In a rack inside a vacuum tank, tubes 13 mm across stand on a lower plate and need guiding higher up, so that each mouth stays under its outlet. Take the rack's middle as datum, y to the rear: outlets lie at y = 17 from x = -110 to 110, and at y = -17 from 15.5 to 115.5 on both sides, all in 20 mm steps. Three 10 mm posts at (-118, 2), (0, -27) and (118, 2) guide the part, which lies on 16 mm clips and is moved by hand. The tank leaves 257 x 97 mm. Loads are slight, but solvents including dichloromethane drip on it. Production is 500 a year.

Since it only steadies the tubes, a flat plate is enough: 6 mm PTFE sheet, routed in one set-up, proof against the solvents.

The 24 holes are 13.5 mm, giving a 13 mm tube 0.5 mm of play, and a 0.5 mm chamfer on top leads it in. At 20 mm pitch, 5.5 mm of material stays between the chamfers.

The post holes are 10.5 mm for free sliding. They also set the outline: 252 x 70 mm leaves 2.75 mm outside the end holes and the same in front of the middle one. Nothing calls for more width, so the plate stays narrower than the tank, which saves PTFE and leaves finger room along both sides. With the middle post off centre, the shelf can't go on back to front.

CAD program (build123d, mm):

```python
"""Shelf."""

from build123d import *

EDGE = 0.5
PITCH, ROW_Y, PER_ROW, MIDDLE_GAP = 20, 17, 12, 31
HALF_ROW = PER_ROW // 2
ROWS = [(-MIDDLE_GAP / 2 - (HALF_ROW - 1) * PITCH, -ROW_Y, HALF_ROW), (MIDDLE_GAP / 2, -ROW_Y, HALF_ROW), (-(PER_ROW - 1) / 2 * PITCH, ROW_Y, PER_ROW)]
PORTS = [(x + i * PITCH, y) for x, y, count in ROWS for i in range(count)]
PLATE_L = 252
PLATE_R = 4
SHELF_W, SHELF_T = 70, 6
TUBE_HOLES = {11: 11.5, 13: 13.5, 15: 15.5}  # a shelf for each size of tube
POST_HOLE = 10.5
POSTS = [(-118, 2), (0, -27), (118, 2)]  # the rack is lifted by the two end posts, in line with its weight
tube = 13

with BuildPart() as shelf:
    with BuildSketch():
        RectangleRounded(PLATE_L, SHELF_W, PLATE_R)
        with Locations(*POSTS):
            Circle(POST_HOLE / 2, mode=Mode.SUBTRACT)
    extrude(amount=SHELF_T)
    with Locations((0, 0, SHELF_T)), Locations(*PORTS):
        CounterSinkHole(TUBE_HOLES[tube] / 2, TUBE_HOLES[tube] / 2 + EDGE, counter_sink_angle=90)

result = shelf.part
```
